A hand-guided arm with 3.15 m of reach turns on top of a floor column. Design the column itself.
- It stands on a base plate, and carries a flange of 280 mm diameter whose underside lies 2,500 mm above the column's foot.
- M12 screws go up through that flange on a 245 mm circle. Their 18 mm heads must stay clear of the column.
- A bearing carrier of 120 mm diameter hangs inside, down to 336 mm below the top.
- Two threaded bosses, 19.8 mm across and 14 mm long, sit in one side, 512.5 and 2,047.5 mm above the foot. They hold a rail for equipment.
- Tilting moment at the top: 3.0 kN m at rest, 3.6 kN m with the operator pulling, about 5.4 kN m in an emergency stop.
- The top may lean by 5 mm/m at rest.
- Indoors; 60 a year.

Lean decides this part, not strength. Between the carrier inside and the screw heads outside, the diameter may lie between about 130 and 227 mm. A round tube of 168 x 6 mm has I = 10.0 million mm⁴, so its top leans by 3.0 kN m x 2.5 m / EI = 3.6 mm/m. A 140 x 6 tube would also go round the carrier, but would lean 6.3 mm/m.

With Z = 119,000 mm³, the emergency stop bends it with 45 MPa, far below the yield of S355.

The tube is sawn to 2,500 mm and needs only two 20 mm holes, through one wall, for the bosses. Each has a 2.5 mm chamfer as a weld groove. The inside is 156 mm across, which leaves 18 mm all round the carrier.

The model, in build123d:

```python
"""Pillar."""

from build123d import *

WELD_CHAMFER = 2.5  # round the hole for a boss, whose weld is dressed flush
BASE_T = 20
PILLAR_D, PILLAR_L = 168, 2500
PILLAR_WALL = 6
PROFILE_L = 1520
PROFILE_Z = 540
PROFILE_BRACKET_T = 15
BOSS_D = 20
PROFILE_BRACKET_Z = (PROFILE_Z - PROFILE_BRACKET_T, PROFILE_Z + PROFILE_L)
BOSS_Z = [z + PROFILE_BRACKET_T / 2 for z in PROFILE_BRACKET_Z]
Y = Vector(0, 1, 0)


def facing(point, way):
    """The place of something at a point, with its own z along the way."""
    return Plane(origin=point, z_dir=way).location


def chamfered_holes(d, places, depth, chamfer=WELD_CHAMFER):
    with Locations(*places):
        CounterSinkHole(d / 2, d / 2 + chamfer, depth, counter_sink_angle=90)


with BuildPart() as piece:
    with BuildSketch():
        Circle(PILLAR_D / 2)
        Circle(PILLAR_D / 2 - PILLAR_WALL, mode=Mode.SUBTRACT)
    extrude(amount=PILLAR_L)
    chamfered_holes(BOSS_D, [facing((0, -PILLAR_D / 2, z - BASE_T), -Y) for z in BOSS_Z], 2 * PILLAR_WALL)

result = piece.part
```
